A small tracked teaching robot has two decks, one 32 mm above the other, and one drawing is to serve both, the upper turned half round; that makes 1,000 a year. From the deck's centre, M3 standoffs join the decks at x ±90, y ±70, and the lower deck sits on side frames with M3 holes at x ±33 and ±63, y ±73. The upper one carries an arm's foot on M3 screws at (-38, ±4), (-45.5, ±11) and (-43, ±36), with a moment of up to 1.7 N m, and a stop button for a 14 mm hole that must face outward at the +x end, under the deck's top. Cables pass through 14 mm grommets at (0, ±47), and trainees need spare places for M3 screws and small panel parts.

Two uses of one drawing mean that every hole pattern goes into both decks; with a laser the unused holes need no tool. I take 2 mm 5052-H32, laser-cut, folded once and anodised, 200 x 160 mm with 8 mm corners.

The button needs an upright face, so the +x edge folds down 78° into a lip 112 mm wide. It ends 29 mm below the top face, which keeps it clear of the deck below. Two 14 mm holes in it leave one spare.

The foot's inner four screws get round holes, which locate it. The outer two use 3.4 mm slots, so they can't fight the others over position.

The most stressed line is across the middle, where a spare servo window, both cable holes and two slots leave 83 mm of sheet. Half the foot's moment reaches it: 850 N mm x 6 / (83 x 2²) = 15 MPa, far below the yield of 193.

The part in build123d (millimetres):

```python
"""Deck. Top face at z = 0, lip at +x."""

from build123d import *

T = 2                       # sheet; each bend has an inside radius of one thickness
BEND = 2 * T                # outside radius of a bend
M3_HOLE = 3.2
DECK_L, DECK_W, DECK_R = 200, 160, 8
LIP_W, LIP_L, LIP_R, LIP_ANGLE = 112, 26, 12, 78
LAMP_HOLE, LAMP_Y, LAMP_DOWN = 14, 30.5, 12
HEEL = Plane((DECK_L / 2, 0, -BEND)).rotated((0, LIP_ANGLE, 0))                 # through the axis of the lip's bend, parallel to the lip
POST_X, POST_Y = 90, 70
FLANGE_XS, FLANGE_Y = (-63, -33, 33, 63), 73
CABLE_HOLE, CABLE_Y = 14, 47
FOOT_Y = 36                 # slots for the outer screws of the arm's foot
FOOT_HOLES = [(-38, 4), (-45.5, 11)]                       # two rows of round holes locate it, on both sides
DECK_HOLES_4 = [(10, 73), (40, 68), (56, 68), (40, 52), (56, 52), (33, 48), (63, 48)]       # in all four quarters
DECK_HOLES_2 = [(80, 44), (15.5, 45), (-61, 7), (-38, 11.5), (-38, 19), (-30.5, 11), *FOOT_HOLES]     # on both sides
DECK_HOLES_1 = [(15, -26), (15, -20.5), (22.5, -19), (15, 23), (22, 26.5), (30, 27), (37, 26.5), (38.5, 12.5), (64, 22),
                (58.5, 26), (64, -21.5), (64, -28), (51, -20.5), (-66, 0), (-56, 0), (-45.5, 0), (-29.5, 0)]
DECK_HOLES_7 = [(73, 33.5), (48, 39.5)]
SLOT_W = 3.4


def both_sides(points):
    return [(x, s * y) for x, y in points for s in (1, -1)]


with BuildPart() as deck:
    with BuildSketch():
        RectangleRounded(DECK_L, DECK_W, DECK_R)
        quarters = DECK_HOLES_4 + [(POST_X, POST_Y)] + [(x, FLANGE_Y) for x in FLANGE_XS[2:]]
        with Locations(*both_sides(quarters + [(-x, y) for x, y in quarters] + DECK_HOLES_2), *DECK_HOLES_1):
            Circle(M3_HOLE / 2, mode=Mode.SUBTRACT)
        with Locations(*both_sides(DECK_HOLES_7)):
            Circle(3.5, mode=Mode.SUBTRACT)
        with GridLocations(0, 2 * CABLE_Y, 1, 2):
            Circle(CABLE_HOLE / 2, mode=Mode.SUBTRACT)
        with Locations((-78, 0)):
            Circle(6, mode=Mode.SUBTRACT)                                   # spare, for a power socket
        with Locations((-9.5, 0)):
            RectangleRounded(21, 42, 1, mode=Mode.SUBTRACT)                 # spare, for a standard servo
        with Locations((76.5, 0)):
            RectangleRounded(13, 28, 1, mode=Mode.SUBTRACT)                 # spare, for a rocker switch
            SlotOverall(36, 4, 90, mode=Mode.SUBTRACT)
        with GridLocations(182, 0, 2, 1):
            SlotOverall(90, SLOT_W, 90, mode=Mode.SUBTRACT)
        with Locations((46, 0)):
            SlotOverall(33, SLOT_W, 90, mode=Mode.SUBTRACT)
        with Locations(*both_sides([(0, 63), (-35, FOOT_Y)])):
            SlotOverall(23, SLOT_W, mode=Mode.SUBTRACT)
        for x, y in both_sides([(82, 62), (-82, 62)]):
            with Locations((x, y)):
                SlotOverall(20, SLOT_W, -45 if x * y > 0 else 45, mode=Mode.SUBTRACT)
    extrude(amount=-T)
    with BuildSketch(Plane.YZ.offset(DECK_L / 2)):
        with Locations((0, -T / 2)):
            Rectangle(LIP_W, T)
    revolve(axis=Axis(HEEL.origin, (0, 1, 0)), revolution_arc=LIP_ANGLE)
    with BuildSketch(HEEL.offset(T)) as lip:
        Rectangle(LIP_L, LIP_W, align=(Align.MIN, Align.CENTER))
        fillet(lip.vertices().group_by(Axis.X)[-1], LIP_R)
        with Locations(*both_sides([(LAMP_DOWN, LAMP_Y)])):
            Circle(LAMP_HOLE / 2, mode=Mode.SUBTRACT)
    extrude(amount=T)

result = deck.part
```
